- Fork that carries a tilting camera ball under a drone's nose and turns with the pan axis.
- Origin: where the axes cross. Pan is z (up), tilt is x, the lens looks along −y; mm.
- Above: a hub 14.8 across, face at z 30.5, takes two 2.2 tapping screws at x ±4.8.
- Ball: radius 20, flats at x ±12. It tilts from 10° up to 90° down and must see out all the way.
- On +x the ball's servo arm ends at x 14.5: hub 6.5, arm 4 wide and pointing up to z 13, M2 thread in the shaft. This arm must stand still in the fork.
- On −x a 6.4 journal with a tab as wide, from x −19.2 to −18, held by a 2.2 tapping screw at z −7.
- Two leads with 8 × 2.6 plugs go up from the ball on the −x side.
- It turns in a 46 mm round opening.
- Load under 3 N. Dry use. 100 a year.

A cylinder of 22 mm radius leaves 1 mm to the opening all round. I cut a gap 25 mm wide through it below z 11, which leaves two cheeks with 0.5 mm beside the ball. Above the gap a round hollow clears the ball, and the edge forms a brow over the lens.

The +x cheek has a key 2 mm deep in the shape of the servo's arm. It is open downward, so ball and arm slide up into it together, and an M2 screw through 2.1 mm of cheek then holds the shaft. The other cheek has a 6.6 mm bore for the journal and a recess for its tab. A slot of 9 × 3.4 mm runs up through the head, large enough for a plug.

The hub's screws go in from below, with their heads sunk to leave 4.4 mm of grip. It is printed in PETG, standing on its flat top with the cheeks up, so that the gap needs no support.

The part in FreeCAD (millimetres):

```python
"""Turret."""

import math

import FreeCAD as App
import Part
from FreeCAD import Vector

PLAY = 0.2  # the key, the journal's bore and the tab's recess are this much wider than what goes into them
M2_CLEAR = 2.4
M2_HEAD = 4.5
TAP_PILOT, TAP_CLEAR, TAP_HEAD = 1.8, 2.5, 4.7  # for tapping screws 2.2
ARM_R = 11
ARM_HUB_D = 6.5
ARM_W = 4
ARM_TOP = 5.5
TURRET_R = 22
TURRET_TOP = 30.5
BROW = 11
BALL_R, BALL_HALF, BALL_GAP, TILT_SERVO_X = 20, 12, 0.5, 9
PIVOT_D = 6.4
PIVOT_X = (-19.2, -8)
LEAD_SLOT_X = (-19.5, -10.5)
LEAD_SLOT_W = 3.4
HUB_SCREW_X = 4.8
HUB_SCREW_GRIP = 4.4
TAB_R, TAB_T = 7, 1.2  # holds the pivot
FAR = 600


def block(x=(-FAR, FAR), y=(-FAR, FAR), z=(-FAR, FAR)):
    """A box between limits; an axis that is left out is unbounded."""
    return Part.makeBox(*(abs(b - a) for a, b in (x, y, z)), Vector(min(x), min(y), min(z)))


def about(centre, width):
    return centre - width / 2, centre + width / 2


def rod(start, end, d):
    way = Vector(*end) - Vector(*start)
    return Part.makeCylinder(d / 2, way.Length, Vector(*start), way)


def spanwise(x, y, z, d):
    return rod((x[0], y, z), (x[1], y, z), d)


def upright(x, y, z, d):
    return rod((x, y, z[0]), (x, y, z[1]), d)


def slot(x, z, width):
    """An upright slot through the limits x, its round ends centred at the two heights z."""
    r = width / 2
    low, high = z
    a, b = Vector(x[0], -r, low), Vector(x[0], r, low)
    c, d = Vector(x[0], r, high), Vector(x[0], -r, high)
    outline = Part.Wire([
        Part.Arc(a, Vector(x[0], 0, low - r), b).toShape(),
        Part.LineSegment(b, c).toShape(),
        Part.Arc(c, Vector(x[0], 0, high + r), d).toShape(),
        Part.LineSegment(d, a).toShape(),
    ])
    return Part.Face(outline).extrude(Vector(x[1] - x[0], 0, 0))


ARM_SCREW_GRIP = 2.1

cheek, arm_face = BALL_HALF + BALL_GAP, TILT_SERVO_X + ARM_TOP
ball_room = Part.makeSphere(BALL_R + BALL_GAP).rotated(Vector(0, 0, 0), Vector(0, 1, 0), 90)
ball_room = ball_room.common(block(about(0, 2 * cheek)))

outline = Part.makePolygon([
    Vector(0, 0, -TURRET_R),
    Vector(0, 0, TURRET_TOP),
    Vector(0, TURRET_R - 0.5, TURRET_TOP),
    Vector(0, TURRET_R, TURRET_TOP - 0.5),
    Vector(0, TURRET_R, 0),
])
diagonal = TURRET_R * math.sqrt(0.5)
bowl = Part.Arc(Vector(0, TURRET_R, 0), Vector(0, diagonal, -diagonal), Vector(0, 0, -TURRET_R)).toShape()
profile = Part.Face(Part.Wire(outline.Edges + [bowl]))
turret = profile.revolve(Vector(0, 0, 0), Vector(0, 0, 1), 360)

turret = turret.cut(block(about(0, 2 * cheek), z=(-FAR, BROW)))
turret = turret.cut(ball_room)

# blunts the cheeks' edges
turret = turret.cut(block(z=(-FAR, BROW)).cut(slot((-FAR, FAR), (0, 2 * BROW), 2 * BALL_R - 5)))
turret = turret.removeSplitter()

for x in (HUB_SCREW_X, -HUB_SCREW_X):  # screws into the hub
    turret = turret.cut(upright(x, 0, (0, TURRET_TOP), TAP_CLEAR))
    turret = turret.cut(upright(x, 0, (0, TURRET_TOP - HUB_SCREW_GRIP), TAP_HEAD))

# the tilt servo's arm slides up into this key
turret = turret.cut(slot((arm_face - 5, arm_face), (-TURRET_R, 0), ARM_HUB_D + PLAY))
turret = turret.cut(slot((arm_face - 5, arm_face), (0, ARM_R), ARM_W + PLAY))
turret = turret.cut(spanwise((0, FAR), 0, 0, M2_CLEAR))
turret = turret.cut(spanwise((arm_face + ARM_SCREW_GRIP, FAR), 0, 0, M2_HEAD))

turret = turret.cut(spanwise((-FAR, 0), 0, 0, PIVOT_D + PLAY))
turret = turret.cut(spanwise((-FAR, 0), 0, -TAB_R, TAP_PILOT))

# the pivot's tab lies here
tab_face = PIVOT_X[0] + TAB_T
turret = turret.cut(slot((tab_face - 5, tab_face), (-TAB_R, 0), PIVOT_D + PLAY))

# the plugs pass up through the head, then their leads lie in the cheek
turret = turret.cut(block(LEAD_SLOT_X, about(0, LEAD_SLOT_W), (0, TURRET_TOP)))

result = turret.removeSplitter()
Part.show(result)
```
